- A cover in a robot's connector panel. The encoder board with its backup cell hangs on it, so the cell can be changed from outside.
- Panel window: 78 × 132 mm. From its centre, the panel has M4 threads at ±36 mm across and ±73 mm up.
- Space on the panel's outer face: 98 × 172 mm, between the heads of other screws.
- Board: 72 × 126 mm, with holes at ±31 and ±58 mm. It stands on 10 mm spacers that end in a 6 mm long M3 stud, and comes out through the window with its cables still plugged in.
- Hardly any load; vibration from the robot, carton dust outside.
- 400 a year.

The board must leave with the cover, so its spacers screw straight into the plate. That sets the thickness: 6 mm of S355 takes the whole M3 stud, and nothing of the spacers' fixing stands out on the outside. Thin sheet would need pressed-in nuts.

The outline is 92 × 162 mm. It overlaps the window by 7 mm at the sides and 15 mm above and below, which covers the gap against dust and stays inside the free space. Four 4.5 mm holes match the panel's threads, in the wider strips above and below the window.

It is a flat piece, cut by laser, with only the four M3 holes drilled and tapped afterwards. The corners have a 6 mm radius. It is tumbled to remove burrs and then powder-coated, with the four M3 holes plugged: powder in so fine a thread would keep the spacers' studs out.

The part in build123d (millimetres):

```python
"""Cell hatch."""

import math
from typing import NamedTuple
from build123d import *

class Hub(NamedTuple):
    """A round part of an outline. An outline runs anticlockwise through hubs and corners (x, y) or (x, y, radius)."""
    x: float
    y: float
    r: float


class Feature(NamedTuple):
    """Machined features, entered from one side at points of the finished face."""
    kind: str  # face or flat (depth is the stock above it), recess, seat, bore, mouth, edge (the chamfer round a boss), groove, hole, sink, dowel, tap, trough (a ring outside cored), or a notch from point to point
    side: str  # or a direction, for a slanted hole
    points: list
    d: float
    depth: float
    cored: float = 0  # diameter that is open beforehand


def polar(length, angle, start=(0, 0)):
    return (start[0] + length * math.cos(math.radians(angle)), start[1] + length * math.sin(math.radians(angle)))


def grid(xs, ys, z=0):
    return [(x, y, z) for x in xs for y in ys]


def both(size):
    return (-size, size)


DRAFT = 2
LEAD_IN = 1
G_EIGHTH, G_QUARTER, G_HALF = 9.728, 13.157, 20.955  # ISO 228 pipe threads
PITCH = {3: 0.5, 4: 0.7, 5: 0.8, 6: 1, 8: 1.25, 10: 1.5, 12: 1.75, 16: 2, 20: 2.5, 24: 3, G_EIGHTH: 0.907, G_QUARTER: 1.337, G_HALF: 1.814}
CLEAR = {3: 3.4, 4: 4.5, 5: 5.5, 6: 6.6, 8: 9, 10: 11, 12: 13.5, 16: 17.5, 24: 26}
SIDES = {"+X": (1, 0, 0), "-X": (-1, 0, 0), "+Y": (0, 1, 0), "-Y": (0, -1, 0), "+Z": (0, 0, 1), "-Z": (0, 0, -1)}
SHEET = 6
HATCH = (92, 162)
HATCH_SCREWS = grid(both(36), both(73))
BOARD_HOLES = grid(both(31), both(58))


def bends(outline):
    """Centre, radius (negative where hollow) and the headings in and out of each bend of an outline."""
    runs = []
    for a, b in zip(outline, outline[1:] + outline[:1]):
        grow = getattr(b, "r", 0) - getattr(a, "r", 0)
        span = math.dist(a[:2], b[:2])
        runs.append((math.atan2(b[1] - a[1], b[0] - a[0]) - math.asin(grow / span), math.sqrt(span**2 - grow**2)))
    for node, (come, before), (go, after) in zip(outline, runs[-1:] + runs, runs):
        if isinstance(node, Hub):
            yield node[:2], node.r, come, come + (go - come) % math.tau
            continue
        turn = (go - come + math.pi) % math.tau - math.pi
        lean = math.tan(abs(turn) / 2)
        radius = math.copysign(min([0.48 * min(before, after) / lean, *node[2:]]), turn)
        start = polar(-abs(radius) * lean, math.degrees(come), node)
        yield polar(radius, math.degrees(come) + 90, start), radius, come, come + turn


def arcs(outline, inset=0):
    """Start, middle and end of each bend."""
    return [[polar(radius - inset, math.degrees(heading) - 90, centre) for heading in (come, (come + go) / 2, go)] for centre, radius, come, go in bends(outline)]


def contour(outline, inset=0):
    """The face inside an outline of tangent arcs and lines."""
    if len(outline) == 1:
        return Face(Wire.make_circle(outline[0].r - inset, Plane((*outline[0][:2], 0))))
    corners = arcs(outline, inset)
    edges = [edge for arc, following in zip(corners, corners[1:] + corners) for edge in (Edge.make_three_point_arc(*arc), Edge.make_line(arc[2], following[0]))]
    return Face(Wire(edges))


def boss(outline, foot, top, edge=0, draft=DRAFT, inset=0, on=Plane.XY):
    """An outline raised from foot to top with draft, its top edge rounded."""
    with BuildPart() as lump:
        for height, lean in ((foot, 0), (top, abs(top - foot) * math.tan(math.radians(draft)))):
            with BuildSketch(on.offset(height)):
                add(contour(outline, inset + lean))
        loft(ruled=True)
        if edge:
            fillet(lump.faces().sort_by(Axis(on.origin, on.z_dir * (top - foot)))[-1].edges(), edge)
    return lump.part


def oblong(x0, y0, x1, y1, r):
    return [(x0, y0, r), (x1, y0, r), (x1, y1, r), (x0, y1, r)]


def centred(width, height, r, at=(0, 0)):
    return oblong(at[0] - width / 2, at[1] - height / 2, at[0] + width / 2, at[1] + height / 2, r)


def turned(profile, edge=0):
    """A (radius, z) profile revolved about z."""
    with BuildPart() as body:
        with BuildSketch(Plane.XZ) as section:
            with BuildLine():
                Polyline(*profile, close=True)
            make_face()
            if edge:
                fillet([corner for corner in section.vertices() if corner.X > 0], edge)
        revolve(axis=Axis.Z)
    return body.part


def machine(features):
    """Cuts features from the part being built."""
    for kind, side, points, d, depth, cored in features:
        r = d / 2
        if kind == "notch":
            start, end = map(Vector, points)
            add(boss([Hub(0, 0, r), Hub((end - start).length, 0, r)], 2, -depth, draft=0, on=Plane(start, end - start, SIDES[side])), mode=Mode.SUBTRACT)
            continue
        if kind in ("face", "flat"):
            wall = [(r, depth + 1), (r, 0)]
        elif kind == "groove":
            wall = [(r, 0), (r, -depth)]
        elif kind == "sink":
            wall = [(r, 1), (r, -depth), (1, -depth - (r - 1) / math.tan(math.radians(59)))]
        elif kind == "tap":
            core = r - PITCH[d] / 2
            wall = [(r, 1), (r, -depth), (core, -depth), (core, -depth - 3 * PITCH[d])]
        elif kind == "mouth":
            wall = [(r + LEAD_IN, 0), (r - LEAD_IN, -2 * LEAD_IN)]
        elif kind == "edge":
            wall = [(r - depth, 0), (r + depth, -2 * depth)]
        elif kind in ("seat", "bore"):
            wall = [(r + LEAD_IN, 0), (r, -LEAD_IN), (r, -depth)]
        else:
            wall = [(r, 1), (r, -depth)]
        back = {"trough": cored / 2, "edge": r + 2 * depth}.get(kind, 0)
        cutter = turned([(back, wall[0][1]), *wall, (back, wall[-1][1])])
        add([Plane(point, z_dir=SIDES.get(side, side)).location * cutter for point in points], mode=Mode.SUBTRACT)


class Blank(NamedTuple):
    """A flat piece: its outline, cut holes as (points, diameter), cut windows, and holes that are drilled and tapped."""
    thickness: float
    outline: list
    holes: list = []
    windows: list = []
    taps: list = []


def sheet_taps(blank):
    return [Feature("tap", "+Z", [(*p[:2], blank.thickness) for p in points], d, blank.thickness + 3 * PITCH[d]) for points, d in blank.taps]


CELL_HATCH = Blank(SHEET, centred(*HATCH, 6), [(HATCH_SCREWS, CLEAR[4])], taps=[(BOARD_HOLES, 3)])
blank = CELL_HATCH

with BuildPart() as piece:
    with BuildSketch():
        add(contour(blank.outline))
        for points, d in blank.holes:
            with Locations(*[p[:2] for p in points]):
                Circle(d / 2, mode=Mode.SUBTRACT)
        for window in blank.windows:
            add(contour(window), mode=Mode.SUBTRACT)
    extrude(amount=blank.thickness)
    machine(sheet_taps(blank))

result = piece.part
```
